Design the minus contact's mount for a toy's battery holder. One of the two in each toy is also the pivot of a knife switch; both places should take the same piece.

From the seat on the end wall, toward the cell:

- First a switch blade 1 mm thick with a 4.2 mm bore, then a wave washer of the same bore, 7.5 mm across, that works at 0.5 mm and presses with 9 N. The blade turns by hand and must stay where it is put.
- Then a conical cell spring of 0.6 mm wire, whose base is 7.5 mm across and winds in to an eye of 3.1 mm inside. It pushes with up to 6.5 N and must not come off.

Away from the cell: 1.4 mm of ABS and a 0.3 mm strip, with 3.1 mm holes.

It carries 0.25 A, just under 1 A at stall, and is shaken all the time. 100,000 a year.

All the diameters are round one axis and the piece must conduct, so it is headed from brass wire and nickel-plated.

A 4 mm shoulder, 1.5 mm long, equals blade plus compressed washer. Setting the rivet therefore can't pinch the blade; only the washer's 9 N holds it. A flange 7.5 mm across and 0.5 mm thick backs the washer on one side and gives the spring's base a flat seat on the other.

A 3 mm post passes through the spring's eye. It is staked over the 0.6 mm wire into a head 4.2 mm across, before the rivet goes into the holder. The conical spring is open in the middle, so the punch reaches the post through it.

At the other end, a 3 mm shank goes through 1.7 mm of wall and strip. Its hollow end splits into a five-petal star of 5.6 mm, which spares the plastic. Where there is no blade, the shoulder simply keeps the spring at the same distance from the seat.

The model, in build123d:

```python
"""Spring rivet. Shoulder, flange, and a post that is staked over a cell spring's eye; at the switch end the blade turns on the shoulder."""

from build123d import *

WALL = 1.4
STRIP = 0.3  # the strip that is riveted to the wall
RIVET_D = 3
RIVET_BORE = 2.2
RIVET_HOLLOW = 1
STAR_D, STAR_T, PETALS, PETAL_W = 5.6, 0.4, 5, 1.6
SHOULDER_D, FLANGE_D, FLANGE_T = 4, 7.5, 0.5
STAKE_D, STAKE_H, RIVET_EDGE_R = 4.2, 0.5, 0.25  # the head that clamps a spring's eye on the flange
WAVE_T = 0.5
SPRING_WIRE = 0.6
BLADE_T = 1
RIVET_GRIP = WALL + STRIP
SHOULDER_H = BLADE_T + WAVE_T
SPRING_SEAT = SHOULDER_H + FLANGE_T
BASE = (Align.CENTER, Align.CENTER, Align.MIN)
HUNG = (Align.CENTER, Align.CENTER, Align.MAX)


def rivet_tail():
    """Shank from z = 0 down through wall and strip, with its hollow end split and spread into a star."""
    with BuildPart(mode=Mode.PRIVATE) as tail:
        Cylinder(RIVET_D / 2, RIVET_GRIP, align=HUNG)
        with BuildSketch(Plane.XY.offset(-RIVET_GRIP)):
            Circle(RIVET_D / 2)
            with PolarLocations(STAR_D / 4, PETALS):
                SlotOverall(STAR_D / 2, PETAL_W)
        extrude(amount=-STAR_T)
        with Locations((0, 0, RIVET_HOLLOW - RIVET_GRIP)):
            Cylinder(RIVET_BORE / 2, RIVET_HOLLOW + STAR_T, align=HUNG, mode=Mode.SUBTRACT)
    return tail.part


tail = rivet_tail()
with BuildPart() as rivet:
    Cylinder(SHOULDER_D / 2, SHOULDER_H, align=BASE)
    with Locations((0, 0, SHOULDER_H)):
        Cylinder(FLANGE_D / 2, FLANGE_T, align=BASE)
        Cylinder(RIVET_D / 2, FLANGE_T + SPRING_WIRE, align=BASE)
    with Locations((0, 0, SPRING_SEAT + SPRING_WIRE)):
        Cylinder(STAKE_D / 2, STAKE_H, align=BASE)
    fillet(rivet.edges().group_by(Axis.Z)[-1], RIVET_EDGE_R)
    add(tail)

result = rivet.part
```
